At the end of a belt-driven axis, this part carries the idler's axle and sets the belt's tension. It sits on a flat vertical beam face, a bed milled 1 mm deep that ends 32 mm below and 31.5 mm above the idler's axis, with M5 threads 24 mm above and below that axis, in a space 78 mm long, 84 mm high and 68 mm deep. The axle's seat is 8.01 mm across and 23 mm long, and the belt runs 55.5 mm in front of the face, pulling with up to 270 N. A fixed M5 screw, 30 mm in front of the face, draws the part away from the belt; at least 8 mm of adjustment is needed. On the opposite side, 34 mm in front of the face, it takes a rubber buffer with an M5 x 8 stud, which stops a 16 kg carriage. Forty are made a year.

The belt pulls far in front of the face, so the part needs a broad foot and a stiff nose. It is milled from one block of 6061: a flange 56 x 62 mm and 10 mm thick, and a boss 28 mm high that reaches 44 mm forward.

The belt's moment is 270 x 55.5 = 15 N m. The flange resists it over half its width, less 4.5 mm with the screws at the slots' ends, so over 23.5 mm its two screws share up to 640 N.

Their slots are 14 x 5.6 mm and lie along the belt, which gives 9 mm of movement for an M5 screw. They sit above and below the boss, clear for a key from the front.

The axle's hole is reamed to 7.98 mm, so the 8.01 mm seat is a press fit. It runs right through, and the axle can be pushed out from behind on the bench.

One side of the boss has an M5 thread 15 mm deep for the tension screw. The other has one 9.5 mm deep for the buffer, whose blow thus goes into the solid boss.

The part in build123d (millimetres):

```python
"""Idler holder."""

import math
from functools import cache
from itertools import product as each_of
from build123d import *

RIGHT = (1, 0, 0)
LEFT = (-1, 0, 0)
BACK = (0, 1, 0)
FRONT = (0, -1, 0)


def pm(half, centre=0):
    """Two places, either side of a centre."""
    return (centre - half, centre + half)


def grid(*spans):
    """Every point of a pattern; each coordinate is one number or several."""
    return list(each_of(*(s if isinstance(s, (tuple, list)) else (s,) for s in spans)))


G18, G14 = 9.73, 13.16  # pipe threads G1/8 and G1/4
PITCH = {3: 0.5, 4: 0.7, 5: 0.8, 6: 1, 8: 1.25, 16: 2, 20: 1.5, 36: 2, G18: 0.907, G14: 1.337}
TAP_DRILL = {3: 2.5, 4: 3.3, 5: 4.2, 6: 5, 8: 6.8, 16: 14, 20: 18.5, 36: 34, G18: 8.8, G14: 11.8}
DRILL_POINT = 118
LEAD_IN = 0.5
DOWEL_SEAT = 7.98  # an undersize reamer's hole, which grips the axle's seat of 8.01
RAIL_FACE_Y = 1886
Y_RAIL_Z = pm(24)
Y_BLOCK_H = 28
SADDLE_T = 12
SADDLE_Y = RAIL_FACE_Y - Y_BLOCK_H - SADDLE_T
HOLDER, HOLDER_BOSS, HOLDER_FLANGE, Y_TENSION_Y = (56, 44, 62), 28, 10, 1856
HOLDER_SLOT, HOLDER_SLOTS = (14, 5.6), grid(0, 0, Y_RAIL_Z)
Y_BUFFER_Y = SADDLE_Y + SADDLE_T / 2 - RAIL_FACE_Y


def on(points, out):
    """Places on a face whose outward normal is out."""
    return [Plane(origin=p, z_dir=out).location for p in points]


def block(x, y, z, mode=Mode.ADD):
    """A block between limits."""
    with Locations((x[0], y[0], z[0])):
        Box(x[1] - x[0], y[1] - y[0], z[1] - z[0], align=Align.MIN, mode=mode)


@cache
def revolved(*profile):
    """A profile of (radius, z) points, turned about z."""
    with BuildPart() as part:
        with BuildSketch(Plane.XZ):
            Polygon(*profile, align=None)
        revolve(axis=Axis.Z)
    return part.part


def cone_height(d):
    return d / 2 / math.tan(math.radians(DRILL_POINT / 2))


def cut(profile, points, out):
    tool = revolved(*profile)
    with Locations(*on(points, out)):
        add(tool, mode=Mode.SUBTRACT)


def bore(d, depth, points, out, blind=False):
    """Seats with a lead-in."""
    cut([(0, 0), (d / 2 + LEAD_IN, 0), (d / 2, -LEAD_IN), (d / 2, -depth), (0, -depth - blind * cone_height(d))], points, out)


def tap(size, depth, points, out):
    """Blind threads, drilled three pitches deeper."""
    core, floor = TAP_DRILL[size], depth + 3 * PITCH[size]
    cut([(0, 0), (size / 2, 0), (size / 2, -depth), (core / 2, -depth), (core / 2, -floor), (0, -floor - cone_height(core))], points, out)


def slots(length, width, depth, points, out, along):
    for point in points:
        with BuildSketch(Plane(origin=point, x_dir=along, z_dir=out)) as outline:
            SlotOverall(length, width)
        extrude(outline.sketch, amount=-depth, mode=Mode.SUBTRACT)


@cache
def make_idler_holder():
    wide, deep, high = HOLDER
    with BuildPart() as part:
        block(pm(wide / 2), (-HOLDER_FLANGE, 0), pm(high / 2))
        block(pm(wide / 2), (-deep, 0), pm(HOLDER_BOSS / 2))
        slots(*HOLDER_SLOT, HOLDER_FLANGE, HOLDER_SLOTS, BACK, RIGHT)
        bore(DOWEL_SEAT, deep, [(0, -deep, 0)], FRONT)
        tap(5, 15, [(wide / 2, Y_TENSION_Y - RAIL_FACE_Y, 0)], RIGHT)
        tap(5, 9.5, [(-wide / 2, Y_BUFFER_Y, 0)], LEFT)
    return part.part


result = make_idler_holder()
```
